Both ends of a stepper's oil damper have a steel eye, 26 mm outside, 20 mm in bore and 20 mm long, that turns on a fixed steel sleeve of 14 mm. The sleeve is 23.5 mm long and clamped between two lugs. Fill the space between eye and sleeve with a bearing that needs no oiling, enters from either end, and keeps the eye off the lugs. The damper pushes with up to 1.5 kN, swings up to 31 degrees a step and may warm by 50 K. The eye is painted and its bore isn't machined. Each stepper has four such eyes, which makes 240,000 eyes a year.

Two equal flanged bushes, one from each end, do the job with one moulding. Acetal slides dry on steel and bears the warmth. The pressure is low: 1,500 / (14 x 19) = 5.6 MPa over the pair.

Each reaches 9.5 mm into the eye, so the two never meet in the middle. The 1.5 mm flanges keep steel off steel, and together with the eye make 23 mm, which leaves 0.5 mm on the sleeve. They are 25 mm across, just inside the eye's edge.

A sawn, painted bore varies too much for a plain press fit. Only the first 2.5 mm is a straight land, 0.03 mm a side over size. Beyond it the body tapers, and twelve small ribs crush to fit. The bore has 0.4 mm of play at its narrowest, because pressing in closes it. It is narrowest half way along, so the core pins draw out both ways.

The part in CadQuery (millimetres):

```python
"""Eye bush."""

import cadquery as cq

LAND, DRAFT, GRIP, CRUSH = 2.5, 0.015, 0.03, 0.3  # a moulded seat: its straight length, the slope beyond, and the interference a side of that land and of its ribs
BUSH_PLAY = 0.4
EYE_D, EYE_WALL, EYE_L, EYE_FLANGE = 26, 3, 20, 1.5
EYE_SLEEVE_D = 14


def turned(outline):
    """Half section (r, z) revolved about z."""
    return cq.Workplane("XZ").polyline(outline).close().revolve(360, (0, 0), (0, 1))


seat = EYE_D / 2 - EYE_WALL
bore = (EYE_SLEEVE_D + BUSH_PLAY) / 2
length = EYE_L / 2 - 0.5
rim = EYE_D / 2 - 0.5
flange = EYE_FLANGE

r, half = seat + GRIP, length / 2
bush = turned([(bore + DRAFT * (half + flange), -flange), (rim, -flange), (rim, 0), (r, 0), (r, LAND),
               (r - DRAFT * (length - LAND), length - 1), (r - 0.6, length), (bore + DRAFT * half, length), (bore, half)])

rib = cq.Solid.makeCone(1, 0.7, length - 1.5)
ribs = (
    cq.Workplane("XY")
    .polarArray(seat + CRUSH - 1, 0, 360, 12)
    .eachpoint(lambda loc: rib.moved(loc))
)

result = bush.union(ribs)
```
